A relief valve's pressure is set by an M4 screw that pushes on a coil spring, and this small piece passes the force between them. It moves in a 7 mm bore, 15.2 mm deep from its open end. At the normal setting the spring ends 8.2 mm inside the bore and the screw's flat tip stands at 12.7 mm; the screw then moves 4 mm in or 2.5 mm out. The spring measures 6.5 mm outside and 4.9 mm inside, and pushes with up to 26 N. It alone must bring the piece back when the screw is slackened. Oil fills the bore; 4,000 a year are wanted.

With only 26 N to carry, free-cutting steel is ample, and the piece is turned and parted off in one chucking.

The head is 6.9 mm across in the 7 mm bore. That 0.1 mm of play lets the spring push it back after the screw, with no seal to drag. It is 4.5 mm long, which fills the space between spring and screw and keeps it from tipping. At full outward travel its back just reaches the bore's end.

A spigot 4.5 mm across and 3 long enters the 4.9 mm coil and centres it. Chamfers of 0.3 mm on the spigot's tip and the head's back edge ease it into the coil and the bore.

The model, in OpenSCAD:

```openscad
// Spring plate. Origin: the face that the spring bears on.

$fn = 96;

// spring plate, free in its bore
PISTON_D = 6.9;
PISTON_L = 4.5;
PISTON_CHAMFER = 0.3;
SPIGOT_D = 4.5;
SPIGOT_L = 3;

module plate() {
    rotate_extrude()
        polygon([
            [0, -SPIGOT_L],
            [SPIGOT_D / 2 - PISTON_CHAMFER, -SPIGOT_L],
            [SPIGOT_D / 2, -SPIGOT_L + PISTON_CHAMFER],
            [SPIGOT_D / 2, 0],
            [PISTON_D / 2, 0],
            [PISTON_D / 2, PISTON_L - PISTON_CHAMFER],
            [PISTON_D / 2 - PISTON_CHAMFER, PISTON_L],
            [0, PISTON_L]
        ]);
}

plate();
```
